Inside a humanoid robot's chest, three units need a common base: a mount at each shoulder and the neck's post. They come off for service, so their threads must last. The base lies on a flat plastic rib.

Datum: the middle of the line through both shoulders, seen from above. Positions are in millimetres.
- Rib, four 4.2 mm tapping screws from above: 55 each side, 30 behind and 90 ahead.
- Shoulder mounts, M4: 92 and 118 each side, 30 behind and 70 ahead.
- Neck post, M4: 34 each side, at 0 and 30 ahead.
- Cable collars on the rib, 32 in diameter and 6 high: one in the middle, 32 behind; two at 68 each side, 18 ahead.

The room is an oval, 308 wide, reaching 122 ahead and 62 behind. It is fuller than an ellipse: at 132 each side it still reaches 80 ahead and 36 behind. A shoulder motor puts up to 4.5 N m on its mount, about the line through the shoulders. Ten needed a year.

Threads that are opened again and again don't last in plastic, so the base is metal: a flat plate of 5052-H32, laser cut, then drilled and tapped. At 5 mm thick it gives an M4 screw 1.25 diameters of thread and stays below the rims of the cable collars.

The load on the screws is small. A mount's front and rear screws are 100 mm apart, so 4.5 N m pulls with 45 N, shared by two.

The plate is 264 mm wide, which leaves 12 mm of metal at each end beyond the outermost threads. Its front corners are cut back and its rear edge is bowed to follow the oval.

Twelve M4 threads take the mounts and the post, and four 4.8 mm holes pass the rib's screws. Three 33 mm holes clear the collars by 0.5 mm all round, so the leads touch the collars and never the cut metal.

The model, in CadQuery:

```python
"""Shoulder bar, with its underside at z = 0. The middle of the line through both shoulders is at (0, -300), and ahead is -y."""

import cadquery as cq

SIDES = (1, -1)
CLEAR = {2: 2.4, 2.2: 2.6, 2.5: 2.9, 2.9: 3.3, 3: 3.4, 3.5: 4, 4: 4.5, 4.2: 4.8, 5: 5.5, 6: 6.6, 8: 9}
BAR_T = 5
BAR_SCREWS = [(s * 55, y) for s in SIDES for y in (-270, -390)]
MOUNT_SCREWS = [(x, y) for x in (92, 118) for y in (-270, -370)]
POST_SCREWS = [(x, y) for x in (-34, 34) for y in (-300, -330)]
BAR_PORTS = [(0, -268), (68, -318), (-68, -318)]
BAR_COLLAR_D = 32

BAR_THREADS = [(s * x, y) for s in SIDES for x, y in MOUNT_SCREWS] + POST_SCREWS

part = (
    cq.Workplane("XY")
    .polyline([(-132, -266), (-132, -378), (-62, -402), (62, -402), (132, -378), (132, -266), (40, -245), (-40, -245)])
    .close()
    .extrude(BAR_T)
    .edges("|Z and (<X or >X)").fillet(8)
    .edges("|Z and <Y").fillet(20)
    .edges("|Z and >Y").fillet(50)
)
for spots, d in ((BAR_SCREWS, CLEAR[4.2]), (BAR_THREADS, 4), (BAR_PORTS, BAR_COLLAR_D + 1)):
    part = part.faces(">Z").workplane(origin=(0, 0, 0)).pushPoints(spots).hole(d)

result = part
```
